Please design the roof of a belt-driven linear axis, 20 a year. It keeps oil and punching scrap off the belt and rails.

Heights are from the mounting face, widths from the centreline. Two 12 mm end plates stand with their outer faces 1,243 mm apart. Their tops are arches of 535 mm radius, 125.3 high in the middle, with sides at ±94.3 at height 115; below that the plates widen to ±110 at height 74. Each has M4 clearance holes at ±90, height 108, for screws that enter lengthwise. At the drive end, opposite the idler, a belt housing held by two screws stands 4 mm outside the plate and covers one of these holes. The tensioned belt pulls the idler plate's top inward by up to 0.4 mm before your part goes on.

A saddle runs past inside and outside: its inner deck is at height 92, its outer wings start at ±100, and the carriage plate above them is at 135. With the carriage at the drive end, that plate reaches 510 mm from the drive end plate's outer face, and a belt pan beyond it, at height 137, reaches 644 mm. Maintenance must be able to draw the roof out lengthwise with the carriage still in place.

The section is constant for more than a metre and needs threads at both ends, so I extrude it in 6063-T6. Two solid ports run along the inside of the hems and take the M4 threads, 10 mm deep, without brackets.

The wall is 2.5 mm. Outside width is 194 mm, which leaves 3 mm to each wing. The crown at 128 passes 7 mm under the carriage plate, and the hems end at 101, 9 mm above the saddle.

The sawn length is 1,243 mm, so the roof covers both end plates. A side cutter takes the hems back to fit between them. At the idler end they stop 0.6 mm short of the plate's free position, which leaves room for the 0.4 mm of belt pull; the screws close what remains. Four screws hold the cover, but one at the drive end is behind the belt housing, which must come off first, with the power off and two more screws out. The hems then still sit between the end plates, so the idler end must be lifted 15 mm before the cover draws out. That takes the carriage at the drive end: 510 mm along, the roof rises 15 × 510 / 1,230 = 6.2 mm of the 7 mm under the carriage plate, and 644 mm along, 7.9 mm of the 9 mm under the belt pan. With the carriage there, the loop of its cable chain hangs 25 mm beside the belt housing, which must slide more than 40 mm sideways to come off. So the housing comes off with the carriage 100 mm short of that end, and the carriage is then pushed there by hand, with fingers clear of the bare belt. Five shallow grooves run along the top.

CAD program (CadQuery, mm):

```python
"""Top cover. With the carriage at the drive end and its four screws out, the far end lifts over the idler end plate and the cover draws out lengthwise."""

import math
import cadquery as cq

PITCH = {3: 0.5, 4: 0.7, 5: 0.8, 6: 1, 8: 1.25}
TAP_DRILL = {3: 2.5, 4: 3.3, 5: 4.2, 6: 5, 8: 6.8}
BODY_L = 1243
BODY_W = 220
END_T = 12
COVER_W, COVER_TOP, COVER_EAVE, COVER_HEM, COVER_T, COVER_R = 194, 128, 115, 101, 2.5, 5
COVER_GROOVES, COVER_PORTS = (0, 38, 76), [(s * 90, 108) for s in (1, -1)]
COVER_PLAY = 0.6  # the hems end this far short of the idler end plate, as the tensioned belt draws the end plates together


def tap(x, points, way, m, depth):
    """Tapped holes from the plane at x, running along x toward way (1 or -1)."""
    face = cq.Workplane("YZ", origin=(x, 0, 0)).pushPoints(points)
    thread = face.circle(m / 2).extrude(way * depth)
    core = face.circle(TAP_DRILL[m] / 2).extrude(way * (depth + 2 * PITCH[m]), combine=False)
    return thread.union(core)


def crown(inset, bottom):
    """The cover's outside, or the parallel to it that lies inset further in."""
    hip = (COVER_W / 2 - COVER_R, COVER_EAVE)
    rise = COVER_TOP - COVER_R - COVER_EAVE
    radius = (hip[0] ** 2 + rise ** 2) / (2 * rise)
    lean, r = math.asin(hip[0] / radius), COVER_R - inset
    knee = (hip[0] + r * math.sin(lean), hip[1] + r * math.cos(lean))
    half = (lean + math.pi / 2) / 2
    mid = (hip[0] + r * math.sin(half), hip[1] + r * math.cos(half))
    solid = (
        cq.Workplane("YZ")
        .moveTo(-knee[0], knee[1])
        .threePointArc((0, COVER_TOP - inset), knee)
        .threePointArc(mid, (hip[0] + r, hip[1]))
        .lineTo(*bottom)
        .lineTo(-bottom[0], bottom[1])
        .lineTo(-hip[0] - r, hip[1])
        .threePointArc((-mid[0], mid[1]), (-knee[0], knee[1]))
        .close()
        .extrude(BODY_L)
    )
    return solid, radius + COVER_R


outside, radius = crown(0, (COVER_W / 2, COVER_HEM))
inside, _ = crown(COVER_T, (COVER_W / 2 - COVER_T, COVER_HEM - 1))

ports = (
    cq.Workplane("YZ")
    .pushPoints([(y + math.copysign(0.75, y), z) for y, z in COVER_PORTS])
    .rect(10.5, 9)
    .extrude(BODY_L)
    .edges("|X")
    .fillet(1)
)

grooves = (
    cq.Workplane("YZ")
    .pushPoints([
        (y, COVER_TOP - radius + math.sqrt(radius ** 2 - y ** 2) + 0.2)
        for y in sorted({s * y for y in COVER_GROOVES for s in (1, -1)})
    ])
    .rect(1.6, 1.6)
    .extrude(BODY_L)
)

cover = outside.cut(inside).union(ports).cut(grooves)

for x, inner, way in ((0, END_T, 1), (BODY_L, BODY_L - END_T - COVER_PLAY, -1)):
    # only the roof runs over the end plates
    end = (
        cq.Workplane("YZ", origin=(x, 0, 0))
        .center(0, COVER_EAVE / 2)
        .rect(BODY_W, COVER_EAVE)
        .extrude(inner - x)
    )
    cover = cover.cut(end).cut(tap(inner, COVER_PORTS, way, 4, 10))

result = cover
```
